Half of a hollow light ring that spins at 500 rpm round a toy quadcopter. Datum: ring centre on the joint plane, shaft along y, this half on +z.
- The other half's rim spans radius 80.8 to 85. Its latch loops reach 4.4 past the joint, with windows 3.1 wide that end at 2.9: outside at 0, 90, 180 and 270 degrees, inside at 0 and 180.
- It has 2.0 mm holes at (45.6, 65.1), (-45.6, 65.1), (-68.8, 39.75) and opposite.
- 1.4 x 4 screws: two enter this half at (-6.6, 62.3) and opposite; two leave it at (6.6, 62.3) and opposite.
- Shaft: 5.5 diameter to y = ±70, then a 3.2 neck, then a head 2.8 thick in x, from 71.6 to 79.5.
- LED strip 5 wide, centred on the joint at radius 82.2, with a 2 mm gap at +x.
- Shaft contacts at y = ±65.5 need a 3.5 radius. From each a 0.5 mm lead runs along the joint plane to the strip, at x = -3.1 at the +y end and x = 3.1 at the -y end.
- Parked, it takes 7 N at the rim; 1.5 m drops.
- 100,000 yearly.

Light has to come through and the ring has to bend in a crash, so it is milky polypropylene, injection moulded. The channel is 5.7 mm high with 0.7 mm walls and narrows toward its crown for draft. Twelve ribs inside stop the strip at 2.5 mm from the joint, and a fin in the strip's gap keeps it from creeping round.

At each end a half-barrel seats the shaft. A wall 0.1 mm beyond y = 70 stops the tube, and two jaws 2.84 mm apart hold the flat head, which turns the ring. The barrel's 3.6 mm inside radius clears the contact. Honeycomb webs, 1.7 mm thick with 0.7 mm ribs, spread the hub's load into the rim for little mass.

Six barbs catch the loops by 0.5 mm. Six pegs, 2.04 mm in the 2.0 mm holes, take shear between the halves. Each hub has one screw stud and one recessed cup, so screws come from both sides.

The part in build123d (millimetres):

```python
"""Ring bottom."""

import functools
import math
from build123d import *

DRAFT = 0.55
WALL = 0.7
SCREW_D = 1.4
PILOT_D = 1.1
CLEAR_D = 1.6
LOOP_BAR = 1.5
LOOP_GAP = 0.1
LOOP_LEAN = 1
BARB_W, BARB_CATCH, BARB_LAND, BARB_PLAY = 2.8, 0.5, 0.4, 0.15
RING_DROP = 4.4
PRESS = 0.04
RING_R, RING_IN_R, RING_H = 85, 80.8, 5.7
CROWN_OUT_R, CROWN_IN_R, CROWN_EDGE = 83.9, 81.4, 0.9
WEB_H, CELL_AF, CELL_FIRST, CELL_SLANT = 1.7, 9.8, (10, 71.8), 7
HUB_Y, HUB_PLATE_W, BARREL_R, BARREL_NOSE_R, BARREL_NOSE_L, BARREL_IN_R = 61, 18, 4.35, 4.8, 5, 3.6
HUB_SLOTS, HUB_SLOT_X, HUB_SLOT_L, HUB_SLOT_W, HUB_BEAD_H = (68.5, 72, 75.5), 2.2, 2.6, 1.1, 0.7
CUP_AT, CUP_D, CUP_BORE, CUP_FLARE, CUP_FLOOR, STUD_D, STUD_H = (6.6, 62.3), 7.4, 4.8, 6.5, 1, 4.4, 3
PEG_R, PEG_ANGLES, PEG_BOSS_H, PEG_D, PEG_L = 79.5, (35, -35, -60), 4.4, 2, 3  # about z, from the shaft
PEG_BOSS_D, PEG_SOCKET_D = 4, 3.6
STRIP_W = 5
SLEEVE_D = 5.5
SLEEVE_Y = 13.5
SLEEVE_L = 56.5
CORE_BAR_D = 3.2  # a torsion bar, which winds up when the parked ring is forced backward
TONGUE_T = 2.8
TONGUE_END = 79.5
CLIP_Y = 65.5
CLIP_LEAD_X = 3.1


def tan(degrees):
    return math.tan(math.radians(degrees))


SLEEVE_END = SLEEVE_Y + SLEEVE_L
ON_FLOOR = (Align.CENTER, Align.CENTER, Align.MIN)
HANGING = (Align.CENTER, Align.CENTER, Align.MAX)


def polygon(plane, points):
    with BuildSketch(plane) as outline:
        with BuildLine():
            Polyline(*points, close=True)
        make_face()
    return outline.sketch


def oblong(x0, x1, y0, y1, z):
    return polygon(Plane.XY.offset(z), [(x0, y0), (x1, y0), (x1, y1), (x0, y1)])


def disc(plane, d, at=(0, 0)):
    with BuildSketch(plane) as outline:
        with Locations(at):
            Circle(d / 2)
    return outline.sketch


def across(y):
    """The plane at y, with x and z as its coordinates."""
    return Plane.XZ.offset(-y)


def post(at, d, root, tip, mode=Mode.ADD, draft=DRAFT):
    """A drafted round post or core pin, d across at its tip."""
    wide = d / 2 + abs(tip - root) * tan(draft)
    with Locations((*at, min(root, tip))):
        Cone(*((wide, d / 2) if tip > root else (d / 2, wide)), abs(tip - root), align=ON_FLOOR, mode=mode)


def seat(at, d, y0, y1, mode=Mode.SUBTRACT):
    """A round seat along y."""
    extrude(disc(across(y1), d, at), amount=y1 - y0, mode=mode)


def barb_depth(drop):
    return drop - LOOP_BAR - BARB_PLAY


@functools.cache
def barb(drop, root):
    """A ramped barb, which catches a latch loop of the other half."""
    depth = barb_depth(drop)
    tip = LOOP_GAP + depth * tan(LOOP_LEAN) + BARB_CATCH
    with BuildPart() as part:
        extrude(polygon(Plane.XZ, [(-root, 0), (-root, -depth), (tip, -depth), (tip, BARB_LAND - depth), (0.03, 0)]), amount=BARB_W / 2, both=True)
    return part.part


def ring_latches():
    """Four outside the ring, two inside it."""
    return ([Rot(0, 0, 90 * k) * Pos(RING_R, 0, 0) for k in range(4)]
            + [Rot(0, 0, 180 * k) * Pos(RING_IN_R - 0.06, 0, 0) * Rot(0, 0, 180) for k in range(2)])


def ring_section(inset):
    """Half of the ring's hollow section: its outside, or the channel that lies inset from it."""
    lean_out, lean_in, h = (RING_R - CROWN_OUT_R) / RING_H, (CROWN_IN_R - RING_IN_R) / RING_H, RING_H - inset
    with BuildSketch(Plane.XZ) as outline:
        Polygon((RING_IN_R + inset, 0), (RING_R - inset, 0), (RING_R - inset - lean_out * h, h), (RING_IN_R + inset + lean_in * h, h), align=None)
        fillet(outline.vertices().group_by(Axis.Y)[-1], max(CROWN_EDGE - inset, 0.3))
    return outline.sketch


@functools.cache
def honeycomb():
    """The webs between one hub and the ring, on both sides of the shaft."""
    row = Pos(*CELL_FIRST) * Rot(0, 0, CELL_SLANT)
    cells = [row * Pos(CELL_AF * (k + line / 2), line * CELL_AF * math.sqrt(3) / 2) for line in (0, 1) for k in range(4 - line)]
    with BuildSketch() as holes:
        with Locations(*cells):
            RegularPolygon((CELL_AF - WALL) / 2, 6, major_radius=False, rotation=30)
        Circle(RING_IN_R + 0.3, mode=Mode.INTERSECT)
    with BuildSketch() as web:
        with Locations(*cells):
            RegularPolygon((CELL_AF + WALL) / 2, 6, major_radius=False, rotation=30)
        Circle(RING_IN_R + 0.6, mode=Mode.INTERSECT)
        add([hole for hole in holes.faces() if hole.area > 5], mode=Mode.SUBTRACT)
        Rectangle(HUB_PLATE_W - WALL, 2 * RING_R, mode=Mode.SUBTRACT)
        mirror(about=Plane.YZ)
    return web.sketch


def hub_plan(inset):
    with BuildSketch() as outline:
        with Locations((0, CUP_AT[1] + inset)):
            Rectangle(HUB_PLATE_W - 2 * inset, RING_R - CUP_AT[1], align=(Align.CENTER, Align.MIN))
        Circle(RING_IN_R + 0.6 - 2.2 * inset, mode=Mode.INTERSECT)
    return outline.sketch


@functools.cache
def hub():
    """What a ring half carries at the +y end of the shaft: web, plate, barrel and screw bosses."""
    with BuildPart() as part:
        seat((0, 0), 2 * BARREL_R, HUB_Y + 1, CROWN_IN_R + 0.5, Mode.ADD)
        with BuildPart() as nose:
            seat((0, 0), 2 * BARREL_NOSE_R, HUB_Y, HUB_Y + BARREL_NOSE_L, Mode.ADD)
            fillet(nose.edges().filter_by(GeomType.CIRCLE).sort_by(Axis.Y)[0], 0.8)
        split(bisect_by=Plane.XY)
        extrude(honeycomb(), amount=WEB_H, dir=(0, 0, 1))
        extrude(hub_plan(0), amount=WEB_H)
        with BuildSketch(Plane.XY.offset(WEB_H)):  # a bead along each edge of the plate
            add(hub_plan(0))
            Rectangle(HUB_PLATE_W - 2 * WALL, 2 * RING_R, mode=Mode.SUBTRACT)
        extrude(amount=HUB_BEAD_H)
        post(CUP_AT, CUP_D, 0, RING_H)
        post((-CUP_AT[0], CUP_AT[1]), STUD_D, 0, STUD_H)
    return part.part


@functools.cache
def peg_boss(d):
    with BuildPart() as part:
        with BuildSketch():
            with Locations((0, PEG_R)):
                Circle(d / 2)
                Rectangle(d, CROWN_IN_R + 0.3 - PEG_R, align=(Align.CENTER, Align.MIN))
        extrude(amount=PEG_BOSS_H, taper=DRAFT)
    return part.part


@functools.cache
def hub_room():
    """The hollow under a hub, less the wall that seats and stops the sleeve's end, and the jaws that hold the core's head."""
    wall = HUB_SLOTS[0] + HUB_SLOT_W / 2, HUB_SLOTS[1] - HUB_SLOT_W / 2
    with BuildPart() as part:
        seat((0, 0), 2 * BARREL_IN_R, HUB_Y + 1, RING_IN_R + WALL + 0.9, Mode.ADD)
        seat((0, 0), 2 * BARREL_R, *wall)
        for side in (1, -1):
            extrude(oblong(*sorted((side * (TONGUE_T + 0.04) / 2, side * BARREL_R)), wall[1], TONGUE_END, 0), amount=BARREL_R, dir=(0, 0, 1), mode=Mode.SUBTRACT)
            extrude(oblong(*sorted((side * (CLIP_LEAD_X - 0.5), side * (CLIP_LEAD_X + 0.4))), CLIP_Y, RING_IN_R, 0), amount=0.35, dir=(0, 0, 1))  # for the strip's lead
        seat((0, 0), SLEEVE_D + 0.02, HUB_Y - 1, SLEEVE_END + 0.1, Mode.ADD)
        seat((0, 0), CORE_BAR_D + 0.1, SLEEVE_END, wall[1], Mode.ADD)
        split(bisect_by=Plane.XY)
        with BuildSketch():
            add(hub_plan(WALL))
            Rectangle(2 * BARREL_R + 0.4, 2 * RING_R, mode=Mode.SUBTRACT)
            Rectangle(2 * RING_R, 2 * (CUP_AT[1] + CUP_D / 2 + 0.4), mode=Mode.SUBTRACT)
        extrude(amount=WEB_H - WALL)
    return part.part


def peg_ways(hand):
    """The bottom half is turned over, so its bosses lie to the other hand."""
    return [Rot(0, 0, hand * angle + end) for angle in PEG_ANGLES for end in (0, 180)]


def peg_spots(hand):
    return [tuple((way * Pos(0, PEG_R)).position)[:2] for way in peg_ways(hand)]


def ring_half(latch, hand):
    """What both halves share, open side down, with its share of the six latches."""
    with BuildPart(mode=Mode.PRIVATE) as hollow:
        revolve(ring_section(WALL), Axis.Z)
        with Locations((0, 0, STRIP_W / 2)):  # seats of the strip
            with PolarLocations((RING_R + RING_IN_R) / 2, 12, 15):
                Box(RING_R - RING_IN_R, WALL, RING_H, align=ON_FLOOR, mode=Mode.SUBTRACT)
        if hand < 0:  # a fin that stands in the gap between the strip's ends
            with Locations(((RING_R + RING_IN_R) / 2, 0, 1)):
                Box(RING_R - RING_IN_R, WALL, RING_H, align=ON_FLOOR, mode=Mode.SUBTRACT)
    with BuildPart() as part:
        revolve(ring_section(0), Axis.Z)
        with PolarLocations(0, 2):
            add(hub())
        with Locations(*peg_ways(hand)):
            add(peg_boss(PEG_SOCKET_D if hand > 0 else PEG_BOSS_D))
        with Locations(*ring_latches()):
            add(latch)
        add(hollow.part, mode=Mode.SUBTRACT)
        with PolarLocations(0, 2):
            add(hub_room(), mode=Mode.SUBTRACT)
        for end in (1, -1):
            x, y = end * CUP_AT[0], end * CUP_AT[1]
            post((x, y), CUP_BORE, RING_H + 1, CUP_FLOOR, Mode.SUBTRACT, CUP_FLARE)
            with Locations((x, y, 0)):
                Cylinder(CLEAR_D / 2, 2 * RING_H, mode=Mode.SUBTRACT)
            with Locations(Pos(-x, y, 0) * Rot(180, 0, 0)):
                CounterSinkHole(PILOT_D / 2, SCREW_D / 2, STUD_H + 0.1, 60)
            with Locations(*[(side * HUB_SLOT_X, end * at, 0) for side in (1, -1) for at in HUB_SLOTS]):
                Box(HUB_SLOT_L, HUB_SLOT_W, RING_H, align=ON_FLOOR, mode=Mode.SUBTRACT)
    return part.part


@functools.cache
def make_ring_bottom():
    with BuildPart() as part:
        add(ring_half(Rot(180, 0, 0) * barb(RING_DROP, 0.9), -1))
        with BuildPart(mode=Mode.SUBTRACT):
            for at in peg_spots(-1):
                post(at, PEG_D + 0.2, RING_H, 1)
        with Locations(*peg_spots(-1)):
            Cylinder((PEG_D + PRESS) / 2, PEG_L, align=HANGING)
        chamfer([e for e in part.edges().filter_by(GeomType.CIRCLE) if e.center().Z < -0.5], 0.3)
    return part.part


result = make_ring_bottom()
```
